Short loads on our stair climber don't stand on its toe; they hang in two lashing straps from a bar near the top of the platform. That bar is yours. It joins two aluminium rails, 50 mm deep, whose inner faces are 311 mm apart. The deck sheet, 2 mm thick and flush with the rails' front, ends against the bar's lower side, 968 mm up the rails. Slots in the deck's edge let a strap through on each side, anywhere from 18 to 124 mm off the middle. You have 100 mm of free length above the deck's edge.

A 400 kg load on the steepest flight pulls 2.87 kN down along the rails, shared by the straps. Aluminium near welds is good for 110 MPa here. One per machine, 200 a year.

I choose aluminium tube, since it can be welded straight to the rails and the deck: 6061-T6, 30 mm along the rails, 50 deep, walls of 3.

The straps bend it across its 30 mm width. The worst case has both at the inner ends of their slots: 1,435 N × 137.5 mm = 197 N m, with the ends taken as pinned. On about 4,010 mm³ that is 49 MPa, under half of what the softened metal takes.

The 50 mm depth matches the rails, so front and back faces come flush. The outside corners have a 3 mm radius, which is kinder to webbing than a sharp edge. It is sawn square to 311 mm. There are no holes, because the straps go round it.

The part in CadQuery (millimetres):

```python
"""Cross bar. x runs along it from one rail's inner face; y lies along the rails and z square to the deck, both from the tube's centre line."""

import cadquery as cq

RAIL_W = 30
RAIL_H = 50
RAIL_OUT = 185.5
RAIL_IN = RAIL_OUT - RAIL_W
CROSS_BAR_WALL = 3


def tube_corner(wall):
    return min(1.5 * wall, 3)


w = RAIL_W
h = RAIL_H
wall = CROSS_BAR_WALL
length = 2 * RAIL_IN

result = (
    cq.Workplane("YZ")
    .rect(w, h)
    .extrude(length)
    .edges("|X")
    .fillet(tube_corner(wall))
    .cut(cq.Workplane("YZ").rect(w - 2 * wall, h - 2 * wall).extrude(length))
)
```
